The hatch of a rescue buoy needs a fixed rim that its round cover closes on. 1,000 a year; sun, salt, sand.

Heights are in mm above the rim's seating plane, radii from the hatch's centre:
- Twelve M4 screws, heads 7.6 across, on radius 102, first at 15° from the latch line.
- The hull's recess has radius 121.1; the deck is at about 9.
- The battery's corners pass at radius 81.6.
- The cover is a disc of radius 106.5, underside at 6.2 when shut. Its skirt, radius 82.9 to 84.7, has two 8.4 wide gaps square to the latch line, to stop it turning.
- The seal is a sponge ring, 177 bore, 5 cord, to be squeezed by about a third with 120 N.
- Two latch cams swing out to radius 90.5, their top faces at 0. They must catch a cover that still rides 1.8 high.

Fingertips must get under the cover at both latches.

I start from the seal. With the cover at 6.2 mm, a 3 mm floor leaves 3.2 mm for the 5 mm cord, a squeeze of 36%. The groove's inner wall reaches 6.2 mm and is the cover's stop. The outer wall ends 0.6 mm lower, so the cover can't lever on it against a shut latch.

Under the bore's edge the floor is bevelled, rising 2.5 mm at the lip. Swinging outward, the cams run down this ramp and draw the cover down its 1.8 mm. Two 8 mm keys enter the skirt's gaps.

Outside the screws, two thin walls with 18 ribs form a stiff channel up to deck height, 0.5 mm clear of the cover. Its inner wall is open for about 34 mm at each latch, for a fingertip.

ASA stands the sun. Injection moulding suits the 1.8 mm walls, which are drafted and all draw upward.

The model, in CadQuery:

```python
"""Hatch rim. Z = 0 is its top, 9 above the seating plane; X is the latch line."""

from math import radians, sin, tan
import cadquery as cq

SIDES = (-1, 1)  # port, starboard
DRAFT = 1
RIM_R, RIM_HEIGHT, RIM_FLOOR, RIM_WALL, RIM_RIBS, COVER_R = 120, 9, 3, 1.8, 18, 106.5
RIM_BORE_R = 85
RIM_SCREW_R = 102
RIM_SCREWS = 12
RIM_KEY = (8, 3)
SEAL_BORE = 177
SEAL_GROOVE = 5.2
SEAL_WALL_DROP = 0.6  # the groove's outer wall stays clear of the cover, which so cannot lever on a shut latch
CAM_RAMP = [(0, 2.5), (1.8, 0.8), (3.5, 0)]  # run from the rim's bore, and rise: it draws the loose cover down by 1.8
COVER_Z = -2.8


def turned(*profile):
    """A solid of revolution about Z through the points (radius, z)."""
    return cq.Workplane("XZ").polyline(profile).close().revolve(360, (0, 0, 0), (0, 1, 0))


def ring(inner_r, outer_r, z0, z1, taper=0):
    lean = abs(z1 - z0) * tan(radians(taper))
    return turned((inner_r, z0), (outer_r, z0), (outer_r - lean, z1), (inner_r + lean, z1))


def level(z):
    return cq.Workplane("XY", origin=(0, 0, z))


floor, lip = RIM_FLOOR - RIM_HEIGHT, COVER_R + 0.5

# Floor, with the ramp for the latch cams under its bore
rim = turned(
    *((RIM_BORE_R + run, rise - RIM_HEIGHT) for run, rise in CAM_RAMP),
    (RIM_R, -RIM_HEIGHT),
    (RIM_R - 0.05, floor),
    (RIM_BORE_R + 0.04, floor),
)

# The seal's groove; the cover stops on its inner wall
groove = SEAL_BORE / 2 + SEAL_GROOVE
rim = rim.union(ring(RIM_BORE_R + 0.04, SEAL_BORE / 2 + 0.1, floor, COVER_Z, DRAFT))
rim = rim.union(ring(groove, groove + RIM_WALL, floor, COVER_Z - SEAL_WALL_DROP, DRAFT))

# The ribbed channel round the cover
rim = rim.union(ring(lip, lip + RIM_WALL, floor, 0, DRAFT))
rim = rim.union(ring(RIM_R - RIM_WALL, RIM_R - 0.05, floor, 0, DRAFT))
ribs = (
    level(floor)
    .polarArray((RIM_R + lip) / 2, 90, 360, RIM_RIBS)
    .rect(RIM_R - lip - RIM_WALL, RIM_WALL)
    .extrude(-0.5 - floor, taper=DRAFT)
)
rim = rim.union(ribs)

# At each latch the channel's inner wall is open between two ribs, for a fingertip under the cover's edge.
gap = 2 * lip * sin(radians(180 / RIM_RIBS)) - 2 * RIM_WALL
gaps = (
    level(floor)
    .pushPoints([(s * lip, 0) for s in SIDES])
    .rect(5 * RIM_WALL, gap)
    .extrude(-floor, taper=-DRAFT)
)
rim = rim.cut(gaps)

# Keys that clock the cover
key_z = CAM_RAMP[0][1] - RIM_HEIGHT
keys = (
    level(key_z)
    .pushPoints([(0, s * RIM_BORE_R) for s in SIDES])
    .rect(RIM_KEY[0], 2 * RIM_KEY[1])
    .extrude(COVER_Z - 1 - key_z, taper=DRAFT)
)
rim = rim.union(keys)

screw_holes = (
    level(-RIM_HEIGHT)
    .polarArray(RIM_SCREW_R, 15, 360, RIM_SCREWS)
    .circle(4.5 / 2)
    .extrude(RIM_FLOOR)
)
rim = rim.cut(screw_holes)

result = rim
```
